Two separate steel bases carry our gas turbine on its journey. The rear one hangs on pinned legs and could swing when the machine is lifted, so a beam on each side ties the bases together.

The beam runs between two upright steel end plates whose inner faces are 6,705 mm apart. Each plate is 460 mm wide and reaches from 10 to 520 mm above the ground. The heads of six M24 bolts stand on the beam's side of each plate, 185 mm to either side of the middle, at heights of 160, 280 and 400 mm. A socket must reach them with the beam in place.

The turbine's weight goes down through the legs, so the beam carries only itself, at up to 1.5 times its weight. It goes on late in the assembly and comes off again on site, so a crane must be able to take it by eye bolts. It travels in the open. Quantity: 24 a year.

A rolled section does this job with two saw cuts and four holes. I use an HE 450 B in S355, sawn to 6,705 mm, welded to the end plates and painted.

The end plates set the section. Its 300 mm flanges end 35 mm inside the bolt lines, which leaves room for a socket. Its 450 mm height leaves 20 mm of plate below and 40 mm above for the weld. A 500 mm beam would leave only 5 mm.

Strength doesn't decide. The beam weighs about 1.1 t, so at 1.5 times that the bending stress is 16 kN x 6,705 / 8 / 3,450,000 mm³ = 4 MPa. The depth serves to hold the two bases stiffly in line.

Four 22 mm holes in the top flange take eye bolts. They lie 1,100 mm to each side of the middle, so the beam hangs level, and 95 mm from the middle of the web, where a nut fits under the flange. Order M20 lifting eye bolts with shanks at least 50 mm long, for 26 mm of flange, an 18 mm nut and a little over. The common DIN 580 eye bolt has only 30 mm, which leaves the nut 4 mm of thread: don't lift the beam by that.

The part in FreeCAD (millimetres):

```python
"""Long beam, drawn about its middle, which lies 255 mm above the ground. x runs along the beam and z points up."""

import FreeCAD as App
import Part
from FreeCAD import Vector


def span(u0, u1, v0, v1):
    return [(u0, v0), (u1, v0), (u1, v1), (u0, v1)]


def oblong(w, h):
    return span(-w / 2, w / 2, -h / 2, h / 2)


def both_sides(points):
    """A half outline and its image across the first axis."""
    return [*points, *[(u, -v) for u, v in reversed(points)]]


def both_ends(points):
    """A half outline and its image across the second axis."""
    return [*points, *[(-u, v) for u, v in reversed(points)]]


FRONT_X = (3140, 4510)
BEAM_W = 300
BEAM_H = 450
BEAM_WEB = 14
BEAM_FLANGE = 26
REAR_BASE_X = (-4840, -3615)
END_PLATE_T = 25
BEAM_L = FRONT_X[0] - REAR_BASE_X[1] - 2 * END_PLATE_T
BEAM_HOLES = [Part.makeCylinder(22 / 2, BEAM_FLANGE, Vector(x, y, BEAM_H / 2), Vector(0, 0, -1))
              for x, y in oblong(2200, 190)]  # for eye bolts

inner = BEAM_H / 2 - BEAM_FLANGE
half = both_sides([(BEAM_W / 2, BEAM_H / 2), (BEAM_W / 2, inner), (BEAM_WEB / 2, inner)])
points = [Vector(-BEAM_L / 2, y, z) for y, z in both_ends(half)]
section = Part.Face(Part.makePolygon(points + points[:1]))
beam = section.extrude(Vector(BEAM_L, 0, 0)).cut(BEAM_HOLES)

result = beam
Part.show(result)
```
